This contact takes current from the flat end of an AA cell in a toy and passes it to a soldered lead, 0.6 A in play and 1.5 A at a stall. It slides up into a slot 9.6 mm wide and 0.4 mm thick, whose back lies 2.05 mm behind two lips that stand 6.2 mm apart. From 7 mm below the bay's ceiling downward, a channel 6.2 mm wide and about 1.2 mm deep runs behind the slot's back, as room for a spring's tip. The cell's axis is 10 mm below the bay's ceiling, and its end rests about 0.4 mm in front of the lips. An opening 5.4 mm wide leads up through the ceiling, with a catching ledge 0.2 mm above it. The contact should press with about 2 N, let the cell slide in from below and stay put without screws. The yearly need is 100,000.

One strip has to be spring, conductor, catch and solder tag, so it is stamped from 0.25 mm spring steel in a progressive die. Nickel plating lets it take solder.

The plate is 9.4 mm wide and fills the slot. From it hangs a tongue 5.4 mm wide, which passes between the lips with 0.4 mm each side. Unloaded, its crest stands 1.8 mm proud of the lips, so the cell pushes it back about 1.4 mm. The program draws it pushed back, with its root bent 13.6°; the die must bend the root to 21.9°, or the tongue will hardly press. The aim is 2 N, to be tested. On a rigid root the leaf would press with 3 × 206,000 × 0.00703 × 1.39 / 9.7³ = 6.6 N. The narrow plate round it gives too, and so does the 0.15 mm of play in the slot, but only the test can show how far they bring this down. If it stays well above 2 N, the strip must be thinner: 0.2 mm halves the force. The straight part is 9.2 mm long, to keep the spring soft. Its tip is turned back as a ramp, so a cell coming from below slides over it and does not catch.

A 5 mm tag goes up through the ceiling, with chamfered corners to find the opening and a 1 mm hole for the lead. A 2 mm barb cut out of the tag springs over the ledge and locks the contact.

The part in CadQuery (millimetres):

```python
"""Minus terminal contact: a spring tongue, with its tip turned back as a lead-in for the cell, and a barb that keeps it in its slot.

Its back lies on z = 0, against the slot's back, and the top edge of its plate on y = 0, at the bay's ceiling.
The tongue hangs toward -y and stands out toward +z, to the cell. It is drawn as the cell holds it.
"""

import math
import cadquery as cq

DRAFT = 0.6
SLOPE = math.tan(math.radians(DRAFT))
SNUG = 0.02
CELL_L = 50.3
CELL_PITCH = 14.5
CELL_Z = 24.5
BAY_TOP = 49
BAY_L = 49.7
SLOT_X = 26.9
CONTACT_T, CONTACT_R, CONTACT_W, CONTACT_H, TAG_W, TAG_CHAMFER = 0.25, 1, 9.4, 9.5, 5, 1.2
TAG_H = 8.6
TONGUE_W, TONGUE_GAP, RAMP = 5.4, 0.4, 25  # a free tongue's tip is turned back at this angle, and ends behind the lips; a cell goes in with about 5 N
TONGUE = dict(length=9.2, ramp=4.6, proud=1.8, root=8.2)
PIP_IN = 0.8  # a cell's pip stands so far behind the lips when its two tongues balance, at about 2 N
BARB_W, BARB_GAP = 2, 0.4
SHORT_BARB = (-7, 5.6)
LEDGE = 0.2  # above the bay's ceiling
SOLDER_HOLE, SOLDER_HOLE_Y = 1, 7.3

CONTACT_HEAD = BAY_TOP - (CELL_Z + CELL_PITCH)  # from a cell's middle up to its contact's top edge


def polar(r, degrees):
    return r * math.cos(math.radians(degrees)), r * math.sin(math.radians(degrees))


def whole(half):
    """A symmetrical outline from its half on the +x side."""
    return [*half, *((-x, y) for x, y in reversed(half))]


def lips(z):
    """Half the bay's length between its lips, at that height."""
    return BAY_L / 2 + SLOPE * (BAY_TOP - z)


def allowance(angle):
    """The length of strip that a bend takes."""
    return math.radians(abs(angle)) * (CONTACT_R + CONTACT_T / 2)


def tongue_slope(proud):
    """The angle of a tongue whose crest stands so far out from the lips."""
    length, bends = TONGUE["length"], 2 * CONTACT_R + CONTACT_T
    rise = SLOT_X - BAY_L / 2 + proud - CONTACT_T - bends
    return round(math.degrees(math.atan2(bends, length) + math.asin(rise / math.hypot(bends, length))), 1)


def leaf(root, width, runs):
    """A leaf bent out of a contact's plate: each run is a bend and the straight after it."""
    mid, heading = CONTACT_R + CONTACT_T / 2, 180
    path = cq.Workplane("YZ", origin=(0, root, CONTACT_T / 2)).moveTo(CONTACT_R, 0).lineTo(0, 0)
    for angle, length in runs:
        chord = 2 * mid * math.sin(math.radians(abs(angle)) / 2)
        path = path.tangentArcPoint(polar(chord, heading - angle / 2))
        heading -= angle
        path = path.polarLine(length, heading)
    return (
        cq.Workplane("XZ", origin=(0, root + CONTACT_R, CONTACT_T / 2))
        .rect(width, CONTACT_T)
        .sweep(path)
    )


held = tongue_slope(SNUG + 2 * lips(CELL_Z + CELL_PITCH) + PIP_IN - CELL_L)
free = tongue_slope(TONGUE["proud"])
tongue_runs = [(held, TONGUE["length"]), (-free - RAMP, TONGUE["ramp"])]
tongue_root = TONGUE["root"] - CONTACT_HEAD
tongue_window = sum(allowance(angle) + length for angle, length in tongue_runs) + TONGUE_GAP

barb_root = LEDGE + SHORT_BARB[1] + 0.2
barb_window = SHORT_BARB[1] + 0.7

# The corners of the plate, from its right side over the top to its left
outline = whole([
    (CONTACT_W / 2, -CONTACT_H),
    (CONTACT_W / 2, 0),
    (TAG_W / 2, 0),
    (TAG_W / 2, TAG_H - TAG_CHAMFER),
    (TAG_W / 2 - TAG_CHAMFER, TAG_H),
])

plate = (
    cq.Workplane("XY")
    .polyline(outline)
    .close()
    .extrude(CONTACT_T)
    .moveTo(0, tongue_root - tongue_window / 2)
    .rect(TONGUE_W + 2 * TONGUE_GAP, tongue_window)
    .moveTo(0, barb_root - barb_window / 2)
    .rect(BARB_W + 2 * BARB_GAP, barb_window)
    .cutBlind(CONTACT_T)
    .moveTo(0, SOLDER_HOLE_Y)
    .circle(SOLDER_HOLE / 2)
    .cutBlind(CONTACT_T)
)

result = (
    plate
    .union(leaf(tongue_root, TONGUE_W, tongue_runs))
    .union(leaf(barb_root, BARB_W, [SHORT_BARB]))
)
```
